The part is the raised lid over a pool robot's pumps, and the handle hangs from it. Datum: robot centre, floor at z 0, front −y, mm.

- Shell deck: z 121, rounding down to about z 113 at the wings' feet. Its four towers take screws from below at (±87, −14), (±75, 65), seats z 135.
- Pump casing: roof z 144. Its screens behind the fascias rise to z 156 in front and 146.5 at the rear, and two rear ribs at x ±6, from y 109 to 113, rise to z 153.2.
- Fascias, with louvres that let water into the wings: close the ends, at y −100 and 120 on the centre line.
- Top panel and folded handle: fill a hollow 135 wide, y −73.5 to 106.5, floor z 150. The panel's screws come from below at (±34, −30), (±41, 35).
- Handle pins: 4 diameter, y 24.5, z 154.05, exposed from x ±43.5 to ±49.5.
- Vanes: hang at (±88, 24) on pins 34 long, in posts open at the top, z 144. Water in the wings must pass them.

Lifting pulls with 80 N at the handle. Height limit z 190. Sun and chlorinated water; 50,000 a year.

The lift passes from the handle through the panel's screws into the hollow's floor, and on to four bosses over the towers, 20 N each. I make floor and skin 3 mm thick and the hollow's wall 2.4 mm, in UV-stabilised ABS. The floor's underside stays 3 mm above the pump casing's roof. At the rear the hollow's rounded lower edge clears the casing's screen by about 1 mm, and its wall clears the two ribs by only about 0.2 mm. Moulding tolerance can use that up and jam the cover on the ribs, so the casing must change: its two ribs must start at y 109.5, not 109, which leaves about 0.7 mm.

The crown rises to about z 166.5 and rounds over two shoulders into wings that lean 3 degrees. That lean is the draft, so the cover is injection moulded with a straight vertical draw. The front and rear lips are rounded by 1.3 mm.

Two small seats on the hollow's floor stand 0.1 mm under the handle's pins. When the handle is pushed down, its heels land first, on the floor 0.05 mm below them, and the seats only back up the pins.

A bulkhead, about 1.8 mm thick at its root, hangs across the wings at y 24. It is cut out round the vanes, so water has to go past them, and it ends 0.6 mm above their pins, which cannot leave the open posts.

The gate is on a small flat at the foot of one wing.

The part in CadQuery (millimetres):

```python
"""Top cover."""

from math import asin, cos, degrees, radians, sin, tan
import cadquery as cq

RADIUS = 162  # half the length of the robot's hull
PLAN = [(0, -RADIUS), (82, -142), (140, -81), (157.5, 0), (140, 81), (82, 142), (0, RADIUS)]
SEAM = 65
DECK = 121
COVER_WALL = 3
DOME = [(0, SEAM, 1, 0), (1, 101, 1, 0.45), (20, DECK, 0.6, 1), (70, DECK, 0, 1)]  # poles: how far inside the plan, height, and the share of a wall in each
CROWN = [(-110, 165.5, 0, 700, 126.5, 16), (-60, 167, 3.5, 630, 128, 18), (-20, 168, 6.5, 570, 128, 20),
         (25, 168.5, 8.5, 500, 127.5, 21), (80, 166.5, 7.5, 295, 115, 21), (130, 162.5, 1, 150, 104, 17)]  # y, height, swell of the middle, crown radius, half width, shoulder radius
WING_LEAN, FASCIA_LEAN, COVER_ROUND, WING_GATE = 3, 3, 1.3, 127.7
ENDS = {-1: [(0, -100), (30, -92.5), (58, -68), (80, -47), (106, -34), (138, -26)], 1: [(0, 120), (31, 116), (62, 104), (90, 89), (114, 81), (138, 77)]}  # plan of the front and rear edges
RECESS = [(0, -73.5), (29, -68), (51.5, -49), (64.5, -15), (67.5, 20), (66, 55), (59.5, 79), (44.5, 96), (22.5, 104.5), (0, 106.5)]
RECESS_Z = 150
RECESS_WALL = 2.4
RECESS_ROUND = 0.8
TOP_SCREWS = [(side * x, y) for side in (-1, 1) for x, y in ((34, -30), (41, 35))]  # the rear ones stand beside the handle's pins, and take their pull
TOWERS, TOWER_TOP = [(side * x, y) for side in (1, -1) for x, y in ((87, -14), (75, 65))], 135
HANDLE_BACK = 4
HANDLE_Y, HANDLE_Z = 24.5, RECESS_Z + HANDLE_BACK + 0.05
BOW_OUT = [(0, 80.5), (24, 78.5), (44.5, 70), (58.5, 53.5), (64.5, 30), (65.5, 10), (65.5, -10)]
HANDLE_PIN = 4
HANDLE_PIN_LONG = 22
HANDLE_PIN_X = BOW_OUT[-1][0] - HANDLE_PIN_LONG  # a flat ram presses them flush with the legs
PUMP = (20, -33)
SCROLL, TONGUE_ANGLE, DUCT_HALF, CASING_WALL, CASING_TOP = (24, 35), 235, 13, 2.8, 144
VANE_X = 88
VANE_Y = 24
VANE_POST = 15
VANE_POST_TOP = 144
BOSS_D = 6.6
PILOT = 2.4
CLEAR = 3.3
VANES = [(VANE_X, VANE_Y), (-VANE_X, VANE_Y)]


def slope(angle):
    return tan(radians(angle))


def polar(radius, angle):
    return cq.Vector(radius * cos(radians(angle)), radius * sin(radians(angle)))


def boss(d, z0, z1, draft=0.6):
    """A round boss or core pin, d across at z0, that narrows toward z1 by its draft."""
    high = z1 - z0
    return cq.Solid.makeCone(d / 2, d / 2 - high * slope(draft), high, cq.Vector(0, 0, z0), cq.Vector(0, 0, 1))


def hole_rim(body):
    """The edges round the hole in the largest face that has one."""
    holed = [face for face in body.faces().vals() if face.innerWires()]
    return max(holed, key=lambda face: face.Area()).innerWires()[0].Edges()


def spans(half, inset, z):
    """The Bezier poles, span by span, of a symmetric spline through half its points, moved inward by inset. It closes if it ends on the centre line."""
    closed = half[-1][0] == 0
    points = [cq.Vector(-x, y) for x, y in half[-1 - closed:0:-1]] + [cq.Vector(x, y) for x, y in half]
    first = len(points) if closed else 0
    laps = points * (3 if closed else 1)  # of a closed curve, the middle lap is taken
    run = [0.0]
    for a, b in zip(laps, laps[1:]):
        run.append(run[-1] + (b - a).Length)
    inward = inset if half[0][1] < half[-1][1] else -inset
    line = cq.Edge.makeSpline(laps, parameters=run)._geomAdaptor()
    normals = [cq.Vector(0, 0, 1).cross(cq.Vector(line.DN(t, 1))).normalized() for t in run[first:first + len(points)]]
    moved = [p + normal * inward + cq.Vector(0, 0, z) for p, normal in zip(points, normals)] * (3 if closed else 1)
    line = cq.Edge.makeSpline(moved, parameters=run)._geomAdaptor()
    knots = [(t, p, cq.Vector(line.DN(t, 1))) for p, t in zip(moved, run)][first:first + len(points) + 1]
    return [[p, p + u * ((b - a) / 3), q - v * ((b - a) / 3), q] for (a, p, u), (b, q, v) in zip(knots, knots[1:])]


def curve(half, inset, z):
    return [cq.Edge.makeBezier(poles) for poles in spans(half, inset, z)]


def dome(wall):
    """The hull's profile, so far inside its skin, carried round the plan."""
    rings = [spans(PLAN, inset + wall * inward, z - wall * down) for inset, z, inward, down in DOME]
    sections = []
    for k in range(25):
        v = k / 24
        shares = ((1 - v) ** 3, 3 * v * (1 - v) ** 2, 3 * v ** 2 * (1 - v), v ** 3)
        ring = []
        for nets in zip(*rings):
            poles = [sum((p * share for p, share in zip(column, shares)), cq.Vector(0, 0, 0)) for column in zip(*nets)]
            ring.append(cq.Edge.makeBezier(poles))
        sections.append(cq.Wire.assembleEdges(ring))
    return cq.Solid.makeLoft(sections)


def crown(wall=0):
    """The raised top, so far inside its skin: a crown that swells in the middle, two shoulders and two leaning sides."""
    sections = []
    for y, top, swell, radius, half, shoulder in CROWN:
        turn, middle = degrees(asin((half - shoulder - 1.3) / (radius - shoulder))), cq.Vector(0, top - swell - radius)
        arch = [middle + polar(radius - wall, 90 - turn * k / 6) + cq.Vector(0, swell * cos(radians(15 * k)) ** 3) for k in range(-6, 7)]
        centre = middle + polar(radius - shoulder, 90 - turn)
        a, b, c = (centre + polar(shoulder - wall, angle) for angle in (90 - turn, (90 - turn + WING_LEAN) / 2, WING_LEAN))
        low = 95 - wall
        foot = cq.Vector(c.x + (c.y - low) * slope(WING_LEAN), low)
        right, left = ([cq.Vector(side * p.x, y, p.y) for p in (a, b, c, foot)] for side in (1, -1))
        ends = [cq.Vector(1, 0, side * slope(turn)).normalized() * ((radius - wall) * radians(turn) / 6) for side in (1, -1)]
        sections.append(cq.Wire.assembleEdges([
            cq.Edge.makeSpline([cq.Vector(p.x, y, p.y) for p in arch], tangents=ends, parameters=[float(k) for k in range(13)], scale=False),
            cq.Edge.makeThreePointArc(*right[:3]),
            cq.Edge.makeLine(right[2], right[3]),
            cq.Edge.makeLine(right[3], left[3]),
            cq.Edge.makeLine(left[3], left[2]),
            cq.Edge.makeThreePointArc(left[2], left[1], left[0]),
        ]))
    return cq.Solid.makeLoft(sections)


def fence():
    """The leaning body between the two plan curves of the raised top."""
    sections = []
    for z in (102, 172):
        front, rear = (curve(ENDS[end], (z - DECK) * slope(FASCIA_LEAN), z) for end in (-1, 1))
        sections.append(cq.Wire.assembleEdges([
            *front,
            cq.Edge.makeLine(front[-1].endPoint(), rear[-1].endPoint()),
            *rear[::-1],
            cq.Edge.makeLine(rear[0].startPoint(), front[0].startPoint()),
        ]))
    return cq.Solid.makeLoft(sections, True)


def recess(inset, z0, z1):
    """The hollow for the top panel and the handle, so far inside its wall, and rounded at its floor."""
    levels = [(z0, inset), (z1, inset - (z1 - z0) * slope(0.6))]
    hollow = cq.Solid.makeLoft([cq.Wire.assembleEdges(curve(RECESS, inward, z)) for z, inward in levels], True)
    return cq.Workplane(obj=hollow).edges("<Z").fillet(RECESS_WALL / 2 - inset)


def scroll(wall, z0, z1):
    """The rear pump's scroll and duct, wall outside the waterway."""
    sections, mouth = [], -ENDS[1][0][1] - 3 + wall
    for z in (z0, z1):
        out = wall - (z - DECK) * slope(1)
        start = TONGUE_ANGLE + 3 + 6 * out
        angles = [start + (540 - start) * k / 12 for k in range(13)]
        radius = [SCROLL[0] + (SCROLL[1] - SCROLL[0]) * (a - TONGUE_ANGLE) / (540 - TONGUE_ANGLE) + out for a in angles]
        spiral = [cq.Vector(*PUMP, z) + polar(r, a) for r, a in zip(radius, angles)]
        land = spiral[0] + polar(1.6, TONGUE_ANGLE + 10 + 10 * out)
        corners = [spiral[-1], cq.Vector(-DUCT_HALF - out, mouth, z), cq.Vector(DUCT_HALF + out, mouth, z), land, spiral[0]]
        sections.append(cq.Wire.assembleEdges([
            cq.Edge.makeSpline(spiral, parameters=[float(k) for k in range(13)]),
            *(cq.Edge.makeLine(a, b) for a, b in zip(corners, corners[1:])),
        ]))
    return cq.Solid.makeLoft(sections, True).rotate(cq.Vector(0, 0, 0), cq.Vector(0, 0, 1), 180)


def make_top_cover():
    # makes the water that the louvres take in pass the vanes, and keeps these in their posts
    vane_slots = (
        cq.Workplane("XY", origin=(0, 0, DECK - 9))
        .pushPoints(VANES)
        .rect(2 * (VANE_POST + 3), 6)
        .extrude(VANE_POST_TOP + 0.6 - (DECK - 9), taper=0.6)
    )
    bulkhead = (
        cq.Workplane(cq.Plane((0, VANE_Y, 160), (1, 0, 0), (0, 0, -1)))
        .rect(2 * 135, 2)
        .extrude(160 - (DECK - 9), taper=0.5)
        .cut(cq.Workplane(obj=dome(-0.7)))
        .cut(cq.Workplane(obj=scroll(CASING_WALL + 0.7, DECK - 4, CASING_TOP + 0.5)))
        .cut(vane_slots)
    )

    room = cq.Workplane(obj=crown(COVER_WALL)).cut(recess(-RECESS_WALL, RECESS_Z - COVER_WALL, 170))
    room = room.newObject(hole_rim(room)).fillet(RECESS_WALL / 2)

    tower = boss(BOSS_D, TOWER_TOP, 165, -0.6).cut(boss(PILOT, TOWER_TOP, 165))
    towers = cq.Workplane("XY").pushPoints(TOWERS).eachpoint(lambda place: tower.moved(place))
    under = (
        bulkhead.union(towers)
        .intersect(cq.Workplane(obj=crown(COVER_WALL / 2)))
        .cut(recess(-RECESS_WALL / 2, RECESS_Z - COVER_WALL / 2, 172))
    )

    cover = cq.Workplane(obj=crown()).intersect(cq.Workplane(obj=fence()))
    lengthwise = [face for face in cover.faces().vals() if face.BoundingBox().ylen > 100 and face.Center().z > 105]
    lips = [e for face in lengthwise for e in face.Edges() if abs((e.endPoint() - e.startPoint()).y) < 60]
    cover = cover.newObject(lips).fillet(COVER_ROUND)  # the front and rear lips
    cover = cover.cut(recess(0, RECESS_Z, 172))
    cover = cover.newObject(hole_rim(cover)).fillet(RECESS_ROUND)

    gate = cq.Workplane("XY", origin=(0, 0, 136)).box(2 * WING_GATE, 2 * RADIUS, 72)  # a small flat at the foot of each wing, for the gate
    seats = (  # seat of a handle pin
        cq.Workplane("XY", origin=(0, 0, RECESS_Z))
        .pushPoints([(side * (HANDLE_PIN_X + 2.6), HANDLE_Y) for side in (-1, 1)])
        .rect(2 * 2.6, HANDLE_PIN - 0.2)
        .extrude(HANDLE_Z - HANDLE_PIN / 2 - 0.1 - RECESS_Z, taper=0.6)
    )
    screws = (
        cq.Workplane("XY", origin=(0, 0, RECESS_Z - COVER_WALL))
        .pushPoints(TOP_SCREWS)
        .circle(CLEAR / 2)
        .extrude(COVER_WALL)
    )
    return (
        cover.cut(room)
        .cut(cq.Workplane(obj=dome(-0.15)), clean=False)
        .union(under, clean=False)
        .intersect(gate, clean=False)
        .union(seats, clean=False)
        .cut(screws, clean=False)
    )


result = make_top_cover()
```
